To keep a 14 kg battery from lifting or sliding sideways in a driverless forklift, one strap passes over its middle, across the truck, and comes off when the battery is changed. The battery is 320 mm across, 140 mm deep and 210 mm high and stands 4 mm above the tray's floor, which has M5 threads 178 mm either side of its centre; foam pads, 5 mm thick and meant to be squeezed to 3.6 mm, lie between strap and battery on the top and at both ends, and sockets 12 mm high stand on the top from 26 mm behind the centre line. Bumps load it, and turns with up to a quarter of the battery's weight sideways, indoors, and 200 a year are needed.

The strap's inside follows from the battery plus squeezed pads: 327.2 mm between the legs, and 217.6 mm from the tray's floor to the top. Made to those sizes, it presses the pads from 5 to 3.6 mm once it is pushed on and its two screws are drawn down, so nobody has to set a tension.

It is a 2 mm S235 strip, laser cut, folded at four places into a hat shape and zinc plated. A turn pushes the battery sideways with only 14 kg × 9.81 m/s² / 4 = 34 N, so thin sheet is enough. The width is 40 mm, which keeps the strap 6 mm from the sockets. The feet reach out to 188 mm, with one 5.5 mm hole each for an M5 screw.

The part in OpenSCAD (millimetres):

```openscad
// Battery strap, where it stands in the truck: the tray's floor is at z = 193, the battery's centre at y = -140, and +y points to the truck's back.

$fn = 96;

SIDES = [-1, 1];
CLEAR_5 = 5.5;
COVER = 2;
CHEEK_TOP = 190;
BATTERY = [320, 140, 210];
BATTERY_Y = -140;
TRAY = 3;
MAT = 4;
STRAP_SCREWS_X = 178;
BATTERY_Z = CHEEK_TOP + TRAY + MAT;
PAD_FITTED = 3.6;
STRAP_Z = BATTERY_Z + BATTERY[2] + PAD_FITTED;
STRAP_END_X = 188;
STRAP_WIDTH = 40;

foot = CHEEK_TOP + TRAY;
leg = BATTERY[0] / 2 + PAD_FITTED;
bend = COVER;   // inner radius of the folds
eps = 0.01;

// An outline or path from one half; the other half is its mirror image across x = 0.
function mirrored(half) =
    concat(half, [for (i = [len(half) - 1 : -1 : 0]) [-half[i][0], half[i][1]]]);

// A quarter turn or other arc, as points.
function arc(centre, radius, from, to, steps = $fn / 4) =
    [for (i = [0 : steps]) let (a = from + (to - from) * i / steps)
        centre + radius * [cos(a), sin(a)]];

// The left half of one skin of the sheet, from the foot's end to the top;
// depth is 0 on the battery's side and COVER on the outside.
function skin(depth) = concat(
    [[-STRAP_END_X, foot + depth]],
    arc([-leg - COVER - bend, foot + COVER + bend], bend + COVER - depth, 270, 360),
    arc([-leg + bend, STRAP_Z - bend], bend + depth, 180, 90)
);

module strap_profile() {
    polygon(concat(
        mirrored(skin(0)),
        [for (p = mirrored(skin(COVER))) [-p[0], p[1]]]
    ));
}

module strap() {
    difference() {
        translate([0, BATTERY_Y, 0])
            rotate([90, 0, 0])
                linear_extrude(STRAP_WIDTH, center = true)
                    strap_profile();

        for (s = SIDES)
            translate([s * STRAP_SCREWS_X, BATTERY_Y, foot - eps])
                cylinder(d = CLEAR_5, h = COVER + 2 * eps);
    }
}

strap();
```
